The gripper of our panel loader hangs from a welded steel cross tube, 150 mm wide, 50 high, with 5 mm walls. I need the flange on top of it, which meets the ram. Take the ram's axis as the origin, x along the tube.

The ram ends in a flat aluminium plate, 260 x 190 mm, with M10 threads 20 mm deep at (±113, ±45) and reamed 10 mm dowel holes at (±113, 0). The screws go in from below, through 22 mm holes in the tube. The dowels stay in the flange when the gripper comes off. It carries 215 kg, with 3.2 kN downward while lifting and 1.1 kN sideways, 250 mm lower, in a hard stop. Make 60 a year.

The tube's 5 mm wall is too thin to clamp against or to hold a dowel, so a thick flange has to do both. I use 15 mm S235, which welds to the tube, laser-cut to 260 × 190 mm to match the plate above. It overhangs the 150 mm tube by 20 mm on each side, and a fillet weld runs under that ledge.

Four 11 mm holes take the M10 screws. The 22 mm openings in the tube let the heads pass and bear directly on the flange, so tightening doesn't crush the tube. Two 10 mm holes hold the dowels over one and a half diameters, as a press fit.

Welding pulls the plate, so all six holes are drilled and reamed afterwards. Otherwise the dowels wouldn't meet the ram's plate.

CAD program (build123d, mm):

```python
"""Yoke pad."""

from typing import NamedTuple
from build123d import *

RAM_W = 190
RAM_FOOT = (260, RAM_W, 20)
YOKE_SCREWS = (113, 45)
YOKE_PAD_T = 15
LEAD_IN = 0.5
CLEARANCE = {4: 4.5, 5: 5.5, 6: 6.6, 8: 9, 10: 11, 12: 13.5, 16: 17.5}
DOWN = (0, 0, -1)
HANGING = (Align.CENTER, Align.CENTER, Align.MAX)


class Holes(NamedTuple):
    """Like holes that enter at points and run along one way. A pitch taps them, a seat counterbores them, sink countersinks them."""
    d: float
    depth: float
    points: list
    along: tuple = DOWN
    blind: bool = False
    pitch: float = 0
    seat: tuple = ()
    sink: float = 0
    reamed: bool = False

    @property
    def drill_d(self):
        return round(self.d - (self.pitch or 0.2 * self.reamed), 1)

    @property
    def drill_depth(self):
        return self.depth + 3 * self.pitch * self.blind


def clear(screw, depth, points, along=DOWN, **more):
    return Holes(CLEARANCE[screw], depth, points, along, **more)


def reamed(d, depth, points, along=DOWN, blind=False):
    return Holes(d, depth, points, along, blind, sink=d + 2 * LEAD_IN, reamed=True)


def cut_holes(*sets):
    """Cuts the holes in the part that is being built."""
    for h in sets:
        mouths = [Plane(p, z_dir=-Vector(h.along)) for p in h.points]
        with Locations(*mouths):
            Cylinder(h.d / 2, h.depth, align=HANGING, mode=Mode.SUBTRACT)
            if h.blind and h.pitch:
                Cylinder(h.drill_d / 2, h.drill_depth, align=HANGING, mode=Mode.SUBTRACT)
            if h.seat:
                Cylinder(h.seat[0] / 2, h.seat[1], align=HANGING, mode=Mode.SUBTRACT)
            if h.sink:
                Cone(1, h.sink / 2, h.sink / 2 - 1, align=HANGING, mode=Mode.SUBTRACT)
        if h.blind:
            with Locations(*[m.offset(-h.drill_depth) for m in mouths]):
                Cone(0, h.drill_d / 2, 0.3 * h.drill_d, align=HANGING, mode=Mode.SUBTRACT)


def corners(x, y, about=(0, 0)):
    return [(about[0] + i * x, about[1] + j * y) for i, j in ((-1, -1), (1, -1), (1, 1), (-1, 1))]


def at_height(z, points):
    return [(x, y, z) for x, y in points]


YOKE_DOWELS = [(side * YOKE_SCREWS[0], 0) for side in (-1, 1)]
YOKE_PAD_HOLES = [clear(10, YOKE_PAD_T, at_height(YOKE_PAD_T, corners(*YOKE_SCREWS))), reamed(10, YOKE_PAD_T, at_height(YOKE_PAD_T, YOKE_DOWELS))]

with BuildPart() as pad:
    with BuildSketch():
        RectangleRounded(*RAM_FOOT[:2], 8)
    extrude(amount=YOKE_PAD_T)
    cut_holes(*YOKE_PAD_HOLES)

result = pad.part
```
